- Swings out of a box, lifts a flap, pushes a toggle off and parks on a limit switch.
- Datum: shaft, finger parked; x forward, z up. It turns 59° upward in use.
- Round horn behind it, 18 across: M1.6 screws, 3 mm into the finger, on radius 6 at -20° and 160°. The central screw head, 5 across, needs access.
- Flap: underside at z 28, free edge at x 15.5, hinge at x 82.6, z 14. Its edge must rise about 9 and stay there.
- Fixed lid edge: x 14.5, z 28 to 31.
- Toggle ball, 2.3 across: x ±1.5, z 37.6. A separate pad, 3 thick with a slot 3.4 x 2.2, meets it and leans 30° over it.
- Switch lever: hinge x 11.9, z -12.2, 10.8 long toward the rear, rising 12.5° that way when free; pressed down from there, it trips at 7.5°, bottoms at 10.5°.
- Stop pin, 2.5 across: x 15.7, z -13.7, met at -8° with 12 N.
- Flap load: 24 N toward the shaft.
- 1,000 a year.

The fixed lid edge blocks a straight arm, so the finger is a hook. Its bow is concentric with the shaft, 41 in outside radius and 4.6 wide. The flap's edge therefore keeps its height as the finger turns, and a hand's load points at the shaft.

I laser-cut it from 3 mm acrylic. The worst section is the elbow, about 4.7 wide: 24 N × 14 mm / 11 mm³ = 30 MPa in bending, under half of what acrylic bears.

The hub is 19 across with a 6.5 hole for the central screw's head. Its two M1.6 holes are drilled and tapped in a jig, and there are two spare 2 mm holes. Below it a cam of radius 11.5 presses the switch; behind the nose it is concentric, so overrun can't bottom the lever. A hollow of radius 18 clears the switch and lands on the stop pin.

The tip is cut at the pad's lean and carries a tenon 1.8 wide.

CAD program (FreeCAD, mm):

```python
"""Finger, parked, drawn flat about its shaft: x is forward, y is the brief's z, and the horn lies against z = 0."""

import math
import FreeCAD as App
import Part
from FreeCAD import Vector

T = 3  # acrylic sheet
SMALL = 1.6
LEAD_IN = 0.5  # chamfer on the corners of every tab
HUB_R, HUB_HOLE, SPARE_HOLE = 9.5, 6.5, 2
BOW_R = 41  # outside of the bow, which is concentric with the shaft and lifts the flap
BACK_SLOPE, BACK_R = 32, 9  # upper edge of the arm, below level, and where it runs into the bow
BELLY_ANGLE, BELLY_R = 6, 15
CAM_R, NOSE_R, NOSE_ANGLE = 11.5, 2, -79  # a cam under the hub presses the limit switch; behind its nose it is concentric, so it can't bottom the lever
SCOOP_R = 18  # hollow in the belly, which clears the switch
TIP_ANGLE, TIP_W = 29, 5.4  # end of the bow above level, parked, and its width
RAKE = 30  # the pad leans over the toggle, so that its push can't lift the lid that carries the toggle
TENON = 1.8
HORN_CIRCLE, HORN_TURN = 6, -20  # radius of the four holes, and the angle of the first


def polar(radius, angle):
    return Vector(radius * math.cos(math.radians(angle)), radius * math.sin(math.radians(angle)), 0)


FACE_WAY = polar(1, TIP_ANGLE + RAKE)
PAD_SEAT = polar(BOW_R, TIP_ANGLE) - FACE_WAY * (TIP_W / 2)
FINGER_SCREWS, SPARE_HOLES = ([polar(HORN_CIRCLE, HORN_TURN + turn) for turn in turns] for turns in ((0, 180), (90, 270)))
NOSE, BELLY = polar(CAM_R - NOSE_R, NOSE_ANGLE), polar(BOW_R - BELLY_R, BELLY_ANGLE)  # centres of their arcs


def corner(a, b, across):
    """The angle between two sides of a triangle."""
    return math.degrees(math.acos((a ** 2 + b ** 2 - across ** 2) / (2 * a * b)))


SCOOP = polar(CAM_R + SCOOP_R, BELLY_ANGLE - corner(CAM_R + SCOOP_R, BELLY.Length, BELLY_R + SCOOP_R))  # touches cam and belly


def tab(width):
    side = width / 2
    points = [
        Vector(-side, 0, 0),
        Vector(side, 0, 0),
        Vector(side, T - LEAD_IN, 0),
        Vector(side - LEAD_IN, T, 0),
        Vector(LEAD_IN - side, T, 0),
        Vector(-side, T - LEAD_IN, 0),
    ]
    return Part.Face(Part.makePolygon(points + points[:1]))


def line(start, end):
    return Part.LineSegment(start, end).toShape()


def arc(centre, start, end):
    """The shorter arc about a centre."""
    middle = (start - centre) + (end - centre)
    radius = (start - centre).Length
    return Part.Arc(start, centre + middle * (radius / middle.Length), end).toShape()


def hole(centre, diameter):
    return Part.makeCylinder(diameter / 2, T, centre)


tip_out, tip_in = PAD_SEAT + FACE_WAY * (TIP_W / 2), PAD_SEAT - FACE_WAY * (TIP_W / 2)
flank = NOSE_ANGLE - math.degrees(math.acos((HUB_R - NOSE_R) / NOSE.Length))  # square to the cam's flank
under, over = polar(HUB_R, flank), polar(HUB_R, 90 - BACK_SLOPE)  # where cam and arm leave the hub
back = over + polar(math.sqrt((tip_in.Length - BACK_R) ** 2 - (HUB_R + BACK_R) ** 2), -BACK_SLOPE)  # end of the arm's upper edge
crook = back + polar(BACK_R, 90 - BACK_SLOPE)  # centre of the inner elbow

# ends of the arcs
shaft = Vector(0, 0, 0)
ramp_end = NOSE + polar(NOSE_R, flank)
nose_end = polar(CAM_R, NOSE_ANGLE)
dwell_end = SCOOP * (CAM_R / SCOOP.Length)
scoop_end = SCOOP + (BELLY - SCOOP) * (SCOOP_R / (BELLY - SCOOP).Length)
belly_end = polar(BOW_R, BELLY_ANGLE)
inside_end = crook * (tip_in.Length / crook.Length)

outline = Part.Wire([
    line(under, ramp_end),
    arc(NOSE, ramp_end, nose_end),
    arc(shaft, nose_end, dwell_end),
    arc(SCOOP, dwell_end, scoop_end),
    arc(BELLY, scoop_end, belly_end),
    arc(shaft, belly_end, tip_out),
    line(tip_out, tip_in),
    arc(shaft, tip_in, inside_end),
    arc(crook, inside_end, back),
    line(back, over),
    Part.Arc(over, Vector(-HUB_R, 0, 0), under).toShape(),
])
finger = Part.Face(outline).extrude(Vector(0, 0, T))

tenon = tab(TENON).extrude(Vector(0, 0, T))  # tenon for the pad
tenon.Placement = App.Placement(PAD_SEAT, App.Rotation(Vector(0, 0, 1), TIP_ANGLE + RAKE))
finger = finger.fuse(tenon).removeSplitter()

holes = [hole(shaft, HUB_HOLE)]  # room for the horn's screw
holes += [hole(centre, SMALL) for centre in FINGER_SCREWS]  # tapped M1.6 right through
holes += [hole(centre, SPARE_HOLE) for centre in SPARE_HOLES]
finger = finger.cut(Part.makeCompound(holes))

result = finger
Part.show(result)
```
